A flat connection box has to sit on the outside of a round cable drum at a robot's foot. Design the piece that closes the gap between them; one goes above the box and one below.

- Drum: upright axis (the datum), outside radius 445.7 mm, steel wall 3 mm.
- Box: its flat back touches the drum at radius 445.7. It is 340 mm wide, 250 high and 56 deep, folded from 2 mm steel; its upper and lower walls are flat over 332 mm of the width.
- Load: the box weighs about 7 kg with its connectors, and heavy cables hang from it.
- Surroundings: coolant mist and chips.

We need 3,000 a year.

The box's back is tangent to the drum, so the gap grows toward the sides. At 166 mm from the middle it is 445.7 − √(445.7² − 166²) = 32 mm. A flat plate with one curved edge fills it and lies against the box's wall, so nothing has to be folded or rolled.

I laser-cut it from 3 mm DC01, the same thickness as the drum's wall, so that both heat alike when they are welded. The curved edge has the drum's own radius of 445.7 and follows it without a gap. The plate is 332 wide, like the flat of the box's wall. It reaches 20 mm out along that wall, which gives a long overlap for the weld; at the ends it is 52 deep in all. The two outer corners are rounded by 5 for hands and paint. The plate is symmetrical, so one blank serves above and below.

The part in CadQuery (millimetres):

```python
"""Box saddle."""

import math
import cadquery as cq

DRUM_R = 442.7
DRUM_T = 3
BOX_SIZE = (340, 250, 56)
SHEET_T = 2


def make_box_saddle():
    """Joins the flat box to the round drum, above and below."""
    r, half = DRUM_R + DRUM_T, BOX_SIZE[0] / 2 - 2 * SHEET_T
    x = math.sqrt(r**2 - half**2)
    return (
        cq.Workplane("XY")
        .moveTo(x, -half)
        .lineTo(r + 20, -half)
        .lineTo(r + 20, half)
        .lineTo(x, half)
        .threePointArc((r, 0), (x, -half))
        .close()
        .extrude(DRUM_T)
        .edges("|Z and >X")
        .fillet(5)
    )


result = make_box_saddle()
```
